A steel wire, 1.2 mm in diameter, turns in the 1.3 mm hole of a plastic servo horn. Something has to stop the wire from slipping back out, and that is your part. It must come off again to replace the wire.

Measured along the wire from the horn's face, the wire sticks out 3.4 mm. Leave 0.1 mm of play to the horn, because the wire must turn freely in it. Across the wire, a fixed plate comes within 3.7 mm of the wire's axis at the top of the horn's swing.

The pull along the wire is under 1 N. The joint swings about 106° each time a brick is gripped or released, indoors and dry. We use 30 a year.

The pull is small, but the part must hold on a smooth wire and come off again. A set screw does both. It needs a real thread in a very small part, so I turn the collar from free-cutting brass, which also runs well against a plastic horn.

The length is 3.2 mm. With 0.1 mm of play, that uses the wire's 3.4 mm and leaves its end just visible. The bore is 1.3 mm, a sliding fit on the wire.

The outside diameter is 5 mm. It passes the fixed plate with 1.2 mm to spare and gives a wall of 1.85 mm, which holds about five turns of M1.6 thread. A 3 mm collar would hold only two.

The thread sits at mid-length, with 0.8 mm of brass on either side. It runs right across, so the tap has no blind bottom to break in. One outer edge is chamfered by 0.3 mm.

CAD program (CadQuery, mm):

```python
"""Pin collar."""

import cadquery as cq

LEAD_IN = 0.3
COLLAR_D = 5
COLLAR_L = 3.2
COLLAR_BORE = 1.3
SET_SCREW_D = 1.6


def make_tube(outside, bore, length, edge=0):
    tube = cq.Workplane("XY").circle(outside / 2).extrude(length)
    if edge:
        tube = tube.faces(">Z").edges().chamfer(edge)
    return tube.faces(">Z").workplane().hole(bore)


blank = make_tube(COLLAR_D, COLLAR_BORE, COLLAR_L, edge=LEAD_IN)

# tapped M1.6 right across
set_screw = (
    cq.Workplane("YZ", origin=(0, 0, COLLAR_L / 2))
    .circle(SET_SCREW_D / 2)
    .extrude(COLLAR_D, both=True)
)
collar = blank.cut(set_screw)

result = collar
```
